Two of these slide in one 70 mm aluminium bore and turn a valve's pinion by a quarter turn; the second is set half a turn round the pinion's axis. The datum is where that axis crosses the bore's. The pinion has 12 teeth of module 1.75, shifted by 0.3, from 20 mm below to 21 mm above the datum, where a 40 mm cam turns over it. Each piston moves 16.5 mm outward from its inner position, and the bore ends at 71 mm. A bearing shoe, 20 mm long with a 4.3 mm slot, carries the rack's side thrust to the bore; at the inner position it is centred 8 mm past the pinion's axis and seats 31.8 mm from the bore's. Air at up to 7 bar acts on either face, from -20 to 70 C. We need 6,000 a year.

Head and rack are one die casting in A380, so no joint carries the 3,848 mm2 x 0.7 = 2.7 kN of air force. The head's rim is turned to 69.6 mm, with one groove for a 3 mm O-ring and one for an acetal guide ring that keeps metal off the bore.

The head is dished from outside to a 5.5 mm web, which keeps the casting's walls near each other in thickness; the rim slides free, and the rack holds the head off centre, so the web bends most along the rack's toothed side, 8.3 mm from the bore's axis. The air on the 2,498 mm2 beyond that line acts 18.8 mm from it, which makes 2,498 x 0.7 x 18.8 = 32,800 N mm. Without the rim's help, the 56 mm of web on that line sees a mean of 6 x 32,800 / (56 x 5.5²) = 116 MPa, and A380 yields at about 160 MPa.

The rack is 38 mm wide at the head and drafts to 36 mm, below the cam. If one tooth takes everything at its tip, its 4.3 mm root sees 6 x 2,694 x 3.94 / (36.3 x 4.34²) = 93 MPa.

The teeth also push the rack back with 2,694 x tan 20 = 980 N. A rib behind the rack stiffens it and enters the shoe's slot, and a 20.3 mm notch in the rib holds the shoe lengthwise.

CAD program (FreeCAD, mm):

```python
"""Piston."""

from math import pi, radians, sin, tan
import FreeCAD as App
import Part
from FreeCAD import Vector

GLANDS = {2: (2.7, 1.7), 3: (3.8, 2.6)}  # cord: width and depth of the room for an O-ring that moves
CYLINDER_D = 70
PINION_M = 1.75
PINION_TEETH = 12
PINION_SHIFT = 0.3
RACK_W = 38
PINION_R = PINION_M * PINION_TEETH / 2
RACK_LINE = PINION_R + PINION_SHIFT * PINION_M
RACK_PITCH = pi * PINION_M
GUIDE_W, GUIDE_T = 4, 1.5  # acetal guide rings
PISTON_IN, PISTON_OUT, PISTON_D, PISTON_RING_X, PISTON_GUIDE_X = 26, 42, CYLINDER_D - 0.4, 37.5, 29
RACK_END, RACK_GAPS, RACK_BACK, RACK_RIB, SHOE_X, SHOE_L, SHOE_SEAT = -23.5, [k + 0.5 for k in range(-5, 2)], 16.5, 5, -8, 20, 31.8

X, Y, Z = Vector(1, 0, 0), Vector(0, 1, 0), Vector(0, 0, 1)


def rounded(points):
    """A flat outline through (x, y) or (x, y, corner radius)."""
    edges, spots = [], []
    for i, (x, y, *radius) in enumerate(points):
        corner = Vector(x, y, 0)
        start = end = corner
        arc = None
        if radius:
            r = radius[0]
            before = (Vector(*points[i - 1][:2], 0) - corner).normalize()
            after = (Vector(*points[(i + 1) % len(points)][:2], 0) - corner).normalize()
            half = before.getAngle(after) / 2
            start = corner + before * (r / tan(half))
            end = corner + after * (r / tan(half))
            middle = corner + (before + after).normalize() * (r / sin(half) - r)
            arc = Part.Arc(start, middle, end).toShape()
        spots.append((start, end, arc))
    for (_, end, arc), (following, _, _) in zip(spots, spots[1:] + spots[:1]):
        if arc:
            edges.append(arc)
        edges.append(Part.LineSegment(end, following).toShape())
    return Part.Wire(edges)


def turned(points):
    """A round body about the x axis from its outline of (radius, place along the axis)."""
    outline = rounded(points)
    outline.Placement = App.Placement(Vector(0, 0, 0), App.Rotation(Z, X, Y))
    return Part.Face(outline).revolve(Vector(0, 0, 0), X, 360)


def groove(d, depth, start, width):
    """The corners of a square groove in a turned outline."""
    return [(d / 2, start), (d / 2 - depth, start), (d / 2 - depth, start + width), (d / 2, start + width)]


def ring_groove(d, bore, middle, cord=2):
    """The corners of the groove for an O-ring that runs in a bore."""
    width, depth = GLANDS[cord]
    return groove(d, depth - (bore - d) / 2, middle - width / 2, width)


PISTON_OUTLINE = [(PISTON_D / 2, PISTON_IN), *groove(PISTON_D, GUIDE_T - 0.17, PISTON_GUIDE_X - 0.1, GUIDE_W + 0.2), *ring_groove(PISTON_D, CYLINDER_D, PISTON_RING_X, 3), (PISTON_D / 2, PISTON_OUT - 0.5), (PISTON_D / 2 - 0.5, PISTON_OUT)]
RACK_TIP = RACK_LINE - PINION_M
RACK_FACE_END = 16
SHOE_NOTCH = SHOE_L + 0.3


def rack_section(x, inset=0):
    """The outline of the rack and its rib at x, drawn in by inset all round."""
    half = [
        (1 - RACK_TIP - inset, RACK_W / 2 - inset),
        (-RACK_BACK + inset, RACK_W / 2 - inset, 1.5 - inset),
        (-RACK_BACK + inset, RACK_RIB / 2 - inset, 1.5 + inset),
        (-34.2 + inset, RACK_RIB / 2 - inset, 1.5 - inset),
    ]
    section = rounded(half + [(p[0], -p[1], *p[2:]) for p in half[::-1]])
    section.Placement = App.Placement(Vector(x, 0, 0), App.Rotation(Y, Z, X))
    return section


def piston_casting(head=PISTON_OUTLINE):
    """The piston at +x, pistons together: a dished head, and a rack with a rib behind it."""
    body = turned([(0, PISTON_IN), *head, (30, head[-1][1]), (29.3, PISTON_IN + 5.5, 2), (0, PISTON_IN + 5.5)])

    root = rack_section(PISTON_IN)
    # one degree of draft towards the free end
    end = rack_section(RACK_END, (PISTON_IN - RACK_END) * tan(radians(1)))
    rack = Part.makeLoft([root, end], True, True)
    return body.fuse(rack).removeSplitter()


deep, lean = 2.25 * PINION_M, tan(radians(20))
mouth = RACK_PITCH / 4 + PINION_M * lean  # half widths of a tooth gap
bottom = mouth - deep * lean

teeth = [(RACK_END - 5, 0), (RACK_END - 5, -RACK_TIP)]
for k in RACK_GAPS:
    x = k * RACK_PITCH
    teeth += [(x - mouth, -RACK_TIP), (x - bottom, -RACK_TIP - deep), (x + bottom, -RACK_TIP - deep), (x + mouth, -RACK_TIP)]
teeth += [(RACK_FACE_END, -RACK_TIP), (RACK_FACE_END, 0)]

outline = Part.makePolygon([Vector(x, y, -RACK_W) for x, y in teeth + teeth[:1]])
rack_cut = Part.Face(outline).extrude(Vector(0, 0, 2 * RACK_W))
shoe_cut = Part.makeBox(SHOE_NOTCH, 8, 2 * RACK_W, Vector(SHOE_X - SHOE_NOTCH / 2, -SHOE_SEAT - 8, -RACK_W))

result = piston_casting().cut(rack_cut).cut(shoe_cut).removeSplitter()
Part.show(result)
```
